In a 3 t chain hoist the load sheave turns in two needle cages, one in each side plate. We need the outer raceway for these cages, the same on both sides, 12,000 a year.

Distances along the axis count from the chain's mid-plane:
- The side plate lies from 25 to 31 mm and has a 52 mm bore.
- The needle cage is a K40x45x13; the sheave's journal is its inner raceway.
- The sheave's shoulder, 84 mm across, turns at 20 mm and may drift sideways against this part.
- Beyond the plate, a brake hub turns at 34.5 mm on one side and a gear at 34.7 mm on the other.
- Bearing bushes beside it come within 33 mm of the axis inside the plate, and within 31 mm outside.

The chain pulls with 29.4 kN midway between the two plates. The bearing is greased, but dust gets near it.

Each raceway carries 29.4 / 2 = 14.7 kN, and the needles roll directly on it. So it is 100Cr6, turned from tube, hardened through to 60 HRC and ground on bore and seat.

The cage is 13 mm wide and the plate only 6 mm thick, so the ring reaches out on both sides of the plate. It runs from 20.3 to 34 mm, 13.7 mm in all, which supports the needles over their whole length and still clears the brake hub by 0.5 mm.

Its inner end is a 58 mm flange that rests against the plate's inside face. A sheave that drifts sideways meets this hard face after 0.3 mm and pushes the ring further into its seat, not out of it.

The seat is 0.04 mm larger than the plate's bore. Pressing it in squeezes the ring, so the raceway is ground 0.045 mm over 45 mm beforehand and closes to its running size.

The model, in CadQuery:

```python
"""Race."""

import cadquery as cq

GAP = 25
SHEAVE_HALF = 20
CAGE_D = 45
RACE_D = 52
RACE_END = 34
PRESS = 0.04
RACE_OVER = 0.045

RACE = [(58, SHEAVE_HALF + 0.3), (58, GAP), (RACE_D + PRESS, GAP), (RACE_D + PRESS, RACE_END - 1), (RACE_D - 0.6, RACE_END)]
RACE_BORE = CAGE_D + RACE_OVER

result = (
    cq.Workplane("XZ")
    .polyline([(RACE_BORE / 2, RACE[0][1]), *((d / 2, z) for d, z in RACE), (RACE_BORE / 2, RACE[-1][1])])
    .close()
    .revolve(360, (0, 0, 0), (0, 1, 0))
)
```
